- Closes the mouth of a lined stator slot, so that no wire can come out toward the spinning rotor or touch a tooth tip.
- From the shaft axis: bore surface at 21.5, backs of the tooth tips at 22.5, slot mouth 2.2 wide between them.
- Just behind the tips the slot is 4.0 wide and opens outward at 10° a side. A liner covers its flanks and takes 0.27 a side; it is 120 long and ends at the tips.
- Pushed in lengthwise while the coil is drawn in, then varnished.
- Class F, 155 °C. It must not reach the bore.
- Yearly: 90,000, at 18 a motor.

A flat strip would close the mouth but leave a gap to the liner at each edge. I fold the strip into a U that opens away from the bore, so its legs lap the inside of the liner by 2.5 and no bare steel faces the wires.

The material is class F PET laminate, 0.25 thick, cut on a steel-rule die and formed hot. It is stiff enough to push along the slot and takes little copper space.

The back is round, with a radius of 1.97, and rests on the two edges of the 2.2 mouth. It dips 0.33 into the mouth and stays about 0.67 short of the bore. The legs lean out at 10°, like the flanks. Its length matches the liner, 120, so the lap runs out past both ends of the steel.

The part in build123d (millimetres):

```python
"""Slot wedge. The origin is the centre of its round back, 24.14 from the shaft axis; x points away from that axis, and the wedge runs along z from 0 to -120."""

from math import cos, radians, sin, tan
from build123d import *

SHEET_T = 0.5
STATOR_SHEETS = 230
STACK_L = STATOR_SHEETS * SHEET_T
SLOTS = 18
TOOTH_W = 3.9
SLOT_PITCH = 360 / SLOTS
LINER_T = 0.25
LINER_CUFF = 2.5
LINER_PLAY = 0.02
LINER_L = STACK_L + 2 * LINER_CUFF
WEDGE_T, WEDGE_LAP, WEDGE_CENTRE = 0.25, 2.5, 24.14  # a U that rests on the tooth tips, and laps the liner's legs on their inside


def polar(radius, angle):
    return radius * cos(radians(angle)), radius * sin(radians(angle))


def slot_half(x, inset):
    """Half the width between the parallel teeth, less a lining."""
    return x * tan(radians(SLOT_PITCH / 2)) - (TOOTH_W / 2 + inset) / cos(radians(SLOT_PITCH / 2))


LINED = LINER_PLAY + LINER_T
WEDGE_R = slot_half(WEDGE_CENTRE, LINED) * cos(radians(SLOT_PITCH / 2))


def folded_film(outer, thickness, leg, way):
    """A U about the origin, whose legs lie along the slot's flanks: toward the bore (way -1) or away from it (1)."""
    inner, lean = outer - thickness, SLOT_PITCH / 2
    with BuildSketch() as section:
        Circle(outer)
        Circle(inner, mode=Mode.SUBTRACT)
        Polygon((0, 0), *[polar(2 * outer, a) for a in ((-90 - lean, -30, 30, 90 + lean) if way > 0 else (90 + lean, 180, -90 - lean))], align=None, mode=Mode.SUBTRACT)
        for side in (1, -1):
            with Locations(Pos(*polar((outer + inner) / 2, side * (90 + lean))) * Rot(0, 0, side * lean)):
                Rectangle(leg, thickness, align=(Align.MIN if way > 0 else Align.MAX, Align.CENTER))
    return section.sketch


with BuildPart() as wedge:
    extrude(folded_film(WEDGE_R, WEDGE_T, WEDGE_LAP, 1), amount=-LINER_L)

result = wedge.part
```
